Design the shaft that carries and turns a wok at 60 rpm, with a 15 mm stirrer shaft running through it. Measure along the axis from the front face of the front bearing, positive toward the wok. Two bearings of 35 bore, with a spacer between their inner rings, lie at 0 to -10 and -37 to -47, a lip seal for a 40 shaft at 1.5 to 8.5, and a gear of 32 bore with a 6 x 14 key at -47 to -65, held by an M30x1.5 lock nut. A 3 mm thermal break starts at 21, 85 across inside a 3.5 mm O-ring, then the wok's 3 mm floor and a 5 mm clamp disc. The wok's 40.2 hole, six M5 x 16 screws and two 6 x 18 dowels on a 66 circle locate it; the dowels end flush with the disc. The stirrer's 24 mm bearing lies at 20 to 25 and its 28 mm seal at 25.5 to 32.5. Torque peaks at 40 N m, 15 kg hangs 180 ahead of the front bearing, the wok reaches 300 °C and food touches the end; 300 a year.

Food at one end and heat coming down the shaft both point to 304, which resists the first and conducts the second poorly. I turn it from bar, 108 long.

The wok end is a flange 94 across and 11 thick. That seats the thermal break and the O-ring round it, 92 together, and is deep enough for blind M5 threads and dowel holes, so nothing leaks through. A 40 pilot stands 12 proud and centres the wok. Behind the flange the diameters fall from 40 to 35.01, 31.97 and the M30 thread, so seal, bearings and gear all go on from the rear.

The bore is 20, opened to 23.98 and 28 at the wok end for the stirrer's bearing and seal. Bending at the front bearing is 147 N x 0.18 m = 26 N m, or 7 MPa on 35/20. Even if only a 25/20 tube is counted at the keyseat, 40 N m gives 22 MPa.

CAD program (CadQuery, mm):

```python
"""Spindle. z points toward the wok; the front face of the front bearing lies at z = -37."""

import math
import cadquery as cq

BRACKET = 3
LEAD_IN = 0.5
PITCH = {3: 0.5, 4: 0.7, 5: 0.8, 6: 1, 8: 1.25, 10: 1.5, 12: 1.75}
WOK_WALL = 3
WOK_FLOOR = -10


def revolved(corners):
    return cq.Workplane("XZ").polyline(corners).close().revolve(360, (0, 0), (0, 1))


def drilled(d, depth):
    """A cutter for a blind hole that ends in the drill's point."""
    return revolved([(0, 1), (d / 2, 1), (d / 2, -depth), (0, -depth - 0.3 * d)])


def tapped(d, depth):
    """A cutter for a blind thread, drilled three pitches deeper."""
    core, end = d - PITCH[d], depth + 3 * PITCH[d]
    return revolved(
        [(0, 1), (d / 2, 1), (d / 2, -depth), (core / 2, -depth), (core / 2, -end), (0, -end - 0.3 * core)]
    )


def contour(steps, inside=False):
    """Radius and z along a stepped shaft or bore [z, (d, z), (d, z), ...], with a lead-in on each outer corner."""
    sign = -1 if inside else 1
    points, start, rows = [], steps[0], steps[1:]
    for k, (d, end) in enumerate(rows):
        proud = [j < 0 or j == len(rows) or sign * (d - rows[j][0]) >= 2 * LEAD_IN for j in (k - 1, k + 1)]
        r, eased = d / 2, d / 2 - sign * LEAD_IN
        points += [(eased, start), (r, start + LEAD_IN)] if proud[0] else [(r, start)]
        points += [(r, end - LEAD_IN), (eased, end)] if proud[1] else [(r, end)]
        start = end
    return [p for k, p in enumerate(points) if k == 0 or math.dist(p, points[k - 1]) > 1e-6]


KEY = {5: (5, 3), 6: (6, 3.5), 10: (8, 5)}


def keyseat(seat):
    d, width, length, z = seat
    height, depth = KEY[width]
    plane = cq.Plane(origin=(d / 2 - depth, 0, z), xDir=(0, 0, 1), normal=(1, 0, 0))
    return cq.Workplane(plane).slot2D(length, width).extrude(height)


WOK_PILOT, WOK_SEAT, WOK_BOLT_R = 40, WOK_FLOOR - WOK_WALL - BRACKET, 33
WOK_DOWEL = (6, 18)
SPINDLE = [-112, (30, -104), (27.6, -101.5), (31.97, -83.5), (35.01, -37), (40, -27), (94, WOK_SEAT), (WOK_PILOT, -4)]
SPINDLE_BORE = [-112, (20, -17), (23.98, -12), (28, -4)]
WOK_KEY = (32, 6, 14, -93)

screw_hole = tapped(5, 6).val()
dowel_hole = drilled(WOK_DOWEL[0], 7.5).val()
wok_seat = cq.Workplane("XY", origin=(0, 0, WOK_SEAT))

result = (
    revolved(contour(SPINDLE) + contour(SPINDLE_BORE, True)[::-1])
    .cut(keyseat(WOK_KEY))
    .cut(wok_seat.polarArray(WOK_BOLT_R, 0, 360, 6).eachpoint(lambda loc: screw_hole.moved(loc), True))
    .cut(wok_seat.polarArray(WOK_BOLT_R, 90, 360, 2).eachpoint(lambda loc: dowel_hole.moved(loc), True))
)
```
